Keeps the rod packing in place in a glue valve. Origin: centre of the valve body's top face, z up.

- The body has an M10 × 1 thread, 12 mm deep.
- The packing is a 9 mm PTFE sleeve with its top at z −10. The gland must hold it down and allow some taking up.
- A stainless rod of 4 mm slides through, with a stroke of 4 mm.
- Glue at 7 bar can push the packing up with 36 N.
- A nut on the rod comes down to z 7.8.
- Two round pillars of 8 mm stand 14.1 mm from the axis; they come off before it is undone.
- It is undone when the seals are changed.
- One per valve, 300 valves a year.

Brass hexagon bar suits this: the flats come with the bar, it turns fast, and it won't gall on the stainless rod if the two touch.

The shank is 11 mm long and the packing lies 10 mm down, so the gland meets the packing with its head still 1 mm above the body. That millimetre is there for taking up. The load of 36 N is nothing for an M10 × 1 thread.

The head is 12 mm across flats, 13.9 mm over corners, which clears each pillar by 3 mm; an ordinary spanner goes on once the pillars are off. It is 3.5 mm high and ends at z 4.5, so the nut on the rod stays 3.3 mm away with the valve open. A 4.1 mm bore leaves the rod 0.05 mm all round. A 2 mm relief under the head lets the thread run out.

CAD program (CadQuery, mm):

```python
"""Valve gland. z = 0 is the shank's lower end, which meets the packing 10 mm below the valve body's top face."""

import math

import cadquery as cq

GLAND = 10
GLAND_L = 11
GLAND_HEAD = 3.5
ROD_D = 4


def hexagon(flats, low, high):
    return cq.Workplane("XY").workplane(offset=low).polygon(6, flats / math.cos(math.pi / 6)).extrude(high - low)


def turned(*outline):
    """The outline of (diameter, z), turned about z."""
    return (
        cq.Workplane("XZ")
        .polyline([(d / 2, z) for d, z in outline])
        .close()
        .revolve(360, (0, 0, 0), (0, 1, 0))
    )


gland = (
    turned((0, 0), (GLAND - 1.6, 0), (GLAND, 0.8), (GLAND, GLAND_L - 2), (GLAND - 1.6, GLAND_L - 2), (GLAND - 1.6, GLAND_L), (0, GLAND_L))
    .union(hexagon(12, GLAND_L, GLAND_L + GLAND_HEAD))
    .faces(">Z")
    .workplane()
    .hole(ROD_D + 0.1)
)

result = gland
```
